Every compressor, 300 a year, needs a plate that identifies it on the right-hand face of its rear right corner post, where people can read it without opening the cabinet. The post's face is flat steel 1.5 mm thick and 100 mm wide, and has four 3.1 mm holes, 76 mm apart across and 124 mm apart in height, centred 50 mm from the cabinet's rear and 1,235 mm above the floor. It carries no load, but is wiped and brushed past in dusty workshops of up to 40 °C.

Nothing pulls on this plate; it only has to stay flat, legible and free of rust. I cut it by laser from 1 mm aluminium 5052, which needs no paint over its face, then tumble it to take off the sharp edges and anodise it against wear from wiping. A blank plate would identify nothing, so after anodising, and before it is riveted on, I have each one laser-marked in black with the maker's name, the model and that compressor's own serial number, in characters at least 5 mm high so that they can be read from 1 m. A short-pulse fibre laser does this: it blackens the metal under the clear anodised layer and leaves the layer whole, so that wiping doesn't wear the marks away.

It measures 90 x 140 mm. That leaves 5 mm of the post's 100 mm face on each side, so the plate stays clear of the rounded edges of the post and lies flat.

Four 3.1 mm holes match those of the post and take 3 mm rivets, which can't be undone by hand. Their centres are 7 mm from the long edges and 8 mm from the short ones, close enough to the corners to hold them down. The corners are rounded to 2 mm, so they don't catch sleeves or cloths.

CAD program (OpenSCAD, mm):

```openscad
// Name plate. After anodising, its outer face (z = RATING_T) is laser-marked in black
// with maker, model and serial number, in characters at least 5 high; the marks have no depth.

$fn = 96;

NAME_PLATE = [90, 140];
NAME_RIVETS = corners_of(76, 124);
RIVET_HOLE = 3.1;
RATING_T = 1;
CORNER_R = 2;
eps = 0.01;

function corners_of(w, h, at = [0, 0]) =
    [for (x = [-1, 1], y = [-1, 1]) [at[0] + x * w / 2, at[1] + y * h / 2]];

// Cylinders at places, from z0 to z1, cut through both faces.
module holes(d, places, z0, z1) {
    for (p = places)
        translate([p[0], p[1], z0 - eps])
            cylinder(d = d, h = z1 - z0 + 2 * eps);
}

// A rectangle with round corners, extruded.
module pad(size, radius, z0, z1) {
    translate([0, 0, z0])
        linear_extrude(z1 - z0)
            offset(r = radius)
                square([size[0] - 2 * radius, size[1] - 2 * radius], center = true);
}

difference() {
    pad(NAME_PLATE, CORNER_R, 0, RATING_T);
    holes(RIVET_HOLE, NAME_RIVETS, 0, RATING_T);
}
```
